Something must clamp a bearing's inner ring against the shoulder of a ball screw, in very little room. It turns with the screw at up to 900 rev/min and takes up to 680 N of thrust.

Measure from the bearing's face toward the motor.

- The screw has an M12 x 0.75 thread up to 3.5 mm from that face, then an 8 mm shaft.
- The bearing's inner ring is 12 mm inside and 14.8 mm outside. Beyond that are a seal and the outer ring, which stand still.
- For the first 1.5 mm, the housing surrounds us with a 19 mm hole.
- A coupling 30 mm across begins 5 mm from the face. It is fitted later, so a tool can come along the shaft.

Thread locker secures the thread. We need 800 a year.

Ordinary M12 locknuts are too wide for a 19 mm hole, so this one is turned from 11SMnPb30 bar and blackened.

It is 18.4 mm across, which leaves 0.3 mm all round in the housing, and 3 mm thick. Half of it is sunk in the hole, and 2 mm stay free before the coupling. A raised face 14.4 mm across and 0.4 mm high presses on the inner ring alone, so the nut can't rub on the seal.

With half of the rim inside the housing, too little is left for a spanner. Four blind holes in the outer face, 1.5 mm across on a 15.2 mm circle, take a peg socket that slides over the shaft. They leave 0.85 mm of metal both to the thread and to the rim.

Three millimetres are four turns of the fine thread. Counting half that length as metal, 680 N gives 680 / (π x 12 x 1.5) = 12 MPa of shear.

CAD program (FreeCAD, mm):

```python
"""Locknut. M12 x 0.75; the raised face on top touches only the bearing's inner ring."""

import math
import FreeCAD as App
import Part
from FreeCAD import Vector

POINT = 0.5 / math.tan(math.radians(59))  # length of a drill's point, per mm of diameter
FIXED_BORE = 12
LOCKNUT_D = 18.4
LOCKNUT_T = 3
LOCKNUT_FACE = 14.4
LOCKNUT_STEP = 0.4
LOCKNUT_PIN_D, LOCKNUT_PIN_DEPTH, LOCKNUT_PIN_R = 1.5, 1.3, 7.6  # for a peg socket

LOCKNUT_PINS = [Vector(LOCKNUT_PIN_R * i, LOCKNUT_PIN_R * j, 0) for i, j in ((1, 0), (0, 1), (-1, 0), (0, -1))]

r, shoulder = LOCKNUT_D / 2, LOCKNUT_T - LOCKNUT_STEP
pin_hole = Part.makeCylinder(LOCKNUT_PIN_D / 2, LOCKNUT_PIN_DEPTH).fuse(
    Part.makeCone(LOCKNUT_PIN_D / 2, 0, POINT * LOCKNUT_PIN_D, Vector(0, 0, LOCKNUT_PIN_DEPTH))
)

body = Part.makeCylinder(r, shoulder).fuse(
    Part.makeCylinder(LOCKNUT_FACE / 2, LOCKNUT_STEP, Vector(0, 0, shoulder))
)
body = body.cut(Part.makeCylinder(FIXED_BORE / 2, LOCKNUT_T + 2, Vector(0, 0, -1)))
for pin in LOCKNUT_PINS:
    body = body.cut(pin_hole.translated(pin))

result = body.removeSplitter()
Part.show(result)
```
